- Job: carry supplies below the tank of a floor-standing parts washer, and tie its four angle legs together.
- Datum: the ground, at the centre of the stand. The legs' inner faces are 427 mm apart across the stand and 987 mm apart along it. Their inside corners have a 3 mm radius.
- Each leg offers two M6 screw positions, one per face, 269 mm up. They are 346 mm apart across the ends and 906 mm apart along the sides. The legs have horizontal slots, 14 x 7 mm.
- The drain plug ends 585 mm up, and a 250 mm tall pail must stand beneath it.
- Load: 25 kg of supplies, taken as 300 N spread along the length.
- Cleaner may drip on it.
- We build 4,000 washers a year, with one of these in each.

One folded sheet does both jobs. It is 1.2 mm DC01, laser cut and bent without special tools, then powder coated.

The flanges turn down 27 mm, so a pail slides on over a flat top. They fit between the legs at 427 x 987 mm and take the eight screws in 7 mm round holes. The legs' slots absorb sideways error. The corners are notched 3.2 mm, which clears the legs' 3 mm inside radius.

The top is 283 mm above the ground, leaving 302 mm under the plug.

Each long edge, flange and strip together, has a modulus near 240 mm³. The spread load gives about 71 MPa (300 N x 906 mm / 8 / 2 / 240 mm³), against a yield of 140 MPa. The same load set on one edge at mid-length is too much: that edge yields at about 150 N (140 MPa x 240 mm³ x 4 / 906 mm). Heavy tins belong near the legs, and the middle's sag is to be tested.

The part in build123d (millimetres):

```python
"""Lower shelf. It lies on its top, which is at z = 0, so its flanges point up; in the stand it is turned over, with the top 283 mm above the ground."""

from build123d import *

TANK_T = 1.2
LEG_T = 1.5
M6_HOLE = 7
STAND_W = 430
STAND_L = 990
SHELF_SCREW = 42
SHELF_SCREW_Z = 269
SHELF_Z, SHELF_H = 283, 27


def fold(plane, points, t, length, r=None):
    """A length of bent sheet of gauge t and inside radius r. The metal lies left of the line through the points."""
    face = [Vector(p) for p in points]
    n = [(b - a).normalized().rotate(Axis.Z, 90) for a, b in zip(face, face[1:])]
    back = [p + (a + b) * t / (1 + a.dot(b)) for p, a, b in zip(face, n[:1] + n, n + n[-1:])]
    with BuildPart() as part:
        with BuildSketch(plane) as section:
            Polygon(*face, *back[::-1], align=None)
            for a, b, *corners in zip(n, n[1:], face[1:], back[1:]):
                for corner, more in zip(corners, (t, 0) if a.cross(b).Z > 0 else (0, t)):
                    fillet(section.vertices().sort_by_distance(corner)[0], (r or t) + more)
        extrude(amount=length / 2, both=True)
    return part.part


def tray(width, length, height, t, r):
    """A panel with four edges folded up."""
    with BuildPart() as part:
        for plane, a, b in ((Plane.XZ, width / 2, length), (Plane.YZ, length / 2, width)):
            add(fold(plane, [(-a, height), (-a, 0), (a, 0), (a, height)], t, b - 2 * (r + t), r))
    return part.part


with BuildPart() as part:
    add(tray(STAND_W - 2 * LEG_T, STAND_L - 2 * LEG_T, SHELF_H, TANK_T, 2))
    for plane, span in ((Plane.XZ, STAND_W), (Plane.YZ, STAND_L)):
        with Locations(plane), Locations((0, SHELF_Z - SHELF_SCREW_Z)), GridLocations(span - 2 * SHELF_SCREW, 0, 2, 1):
            Hole(M6_HOLE / 2)

result = part.part
```
